- End piece of a six-axis arm: the last joint turns it, and tools are bolted to it.
- Joint side (datum: its end plane, heights outward): a hub 64 mm across fills the first 9 mm. It has six radial M3 threads at height 5, first at 30°. Two rings of 70 bore, together 9 wide, go over the screws.
- Tool side: ISO 9409-1-50-4-M6, with its face at 37.65: 63 mm across, four M6 on a 50 circle, recess 31.5, dowel hole 6.
- An M8 panel socket for tools is screwed into the side by its own thread, M8 x 0.5 and 10 long, at height 15, opposite the dowel.
- Inside: a converter 22 x 30 x 8 mm, with leads from the joint.
- Carries 5 kg; the joint gives up to 28 N m.
- Outdoors; sealed from dust.
- 1 a year.

The standard face and the hub are both round, so it is turned from 6061-T6 and then drilled.

From the joint side a 64 mm socket, 9 deep, takes the hub. Its collar is 70 outside, so 3 mm of wall holds the countersunk M3 heads under the rings. At 28 N m each of the six screws sees about 28 / 0.032 / 6 = 146 N.

Behind the socket a 54 mm room runs on to height 20. The converter is glued to its end, and the socket's side hole, tapped M8 x 0.5, breaks into it, so no lead shows outside.

That leaves a floor 11.65 mm thick under the tool recess. Round the recess the metal is 17.65 deep. The M6 threads are 12 deep and their drill stops 3.15 mm short of the room, which keeps dust out. The body is 75 across and steps down to the standard 63 for the last 6.5 mm.

CAD program (OpenSCAD, mm):

```openscad
// Tool flange.

$fn = 96;
eps = 0.01;

CLEAR_M3 = 3.4;
PITCH_M6 = 1;
SUNK_HEAD_M3 = 6.72;
FLANGE_OUT = 82.3;

port_z = 44.65;
socket = 64;
band = 9;
collar = 70;
radial_at = 5;
radial_n = 6;

TOOL_L = FLANGE_OUT - port_z;
TOOL_BODY = 75;
TOOL_NOSE = 6.5;
TOOL_ROOM = [54, 20];
// ISO 9409-1-50-4-M6
TOOL_D = 63;
TOOL_PCD = 50;
TOOL_RECESS = [31.5, 6];
TOOL_PIN = 6;
TOOL_SOCKET = [8, 15];
TOOL_THREAD = 12;

edge = 0.5;
shoulder = 3;

// The heads of a seam's screws lie on this diameter, wholly under the collar's skin.
sunk_circle = collar - 0.6;

// Drills down from the origin.
module drill(d, depth) {
    translate([0, 0, -depth])
        cylinder(d = d, h = depth + eps);
}

module tap_m6(depth) {
    drill(6, depth);
    drill(6 - PITCH_M6, depth + 2.5 * PITCH_M6);
}

// Clearance hole for an ISO 10642 head, whose top lies at the origin.
module countersink_m3(depth) {
    cone = (SUNK_HEAD_M3 - CLEAR_M3) / 2;
    drill(CLEAR_M3, depth);
    translate([0, 0, -cone])
        cylinder(r1 = CLEAR_M3 / 2, r2 = SUNK_HEAD_M3 / 2 + 1, h = cone + 1);
}

module tool_flange_profile() {
    nose = TOOL_L - TOOL_NOSE;
    polygon([
        [socket / 2, edge],
        [socket / 2 + edge, 0],
        [collar / 2, 0],
        [collar / 2, band],
        [TOOL_BODY / 2, band],
        [TOOL_BODY / 2, nose - shoulder],
        [TOOL_BODY / 2 - shoulder, nose],
        [TOOL_D / 2, nose],
        [TOOL_D / 2, TOOL_L - edge],
        [TOOL_D / 2 - edge, TOOL_L],
        [TOOL_RECESS[0] / 2 + edge, TOOL_L],
        [TOOL_RECESS[0] / 2, TOOL_L - edge],
        [TOOL_RECESS[0] / 2, TOOL_L - TOOL_RECESS[1]],
        [0, TOOL_L - TOOL_RECESS[1]],
        [0, TOOL_ROOM[1]],
        [TOOL_ROOM[0] / 2, TOOL_ROOM[1]],
        [TOOL_ROOM[0] / 2, band],
        [socket / 2, band]
    ]);
}

difference() {
    rotate_extrude($fn = 192)
        tool_flange_profile();

    for (k = [0 : radial_n - 1])
        rotate((k + 0.5) * 360 / radial_n)
            translate([sunk_circle / 2, 0, radial_at])
                rotate([0, 90, 0])
                    countersink_m3(4);

    for (k = [0 : 3])
        rotate(45 + k * 90)
            translate([TOOL_PCD / 2, 0, TOOL_L])
                tap_m6(TOOL_THREAD);

    translate([TOOL_PCD / 2, 0, TOOL_L])
        drill(TOOL_PIN, 7);

    translate([-TOOL_BODY / 2, 0, TOOL_SOCKET[1]])
        rotate([0, -90, 0])
            drill(TOOL_SOCKET[0], 12);
}
```
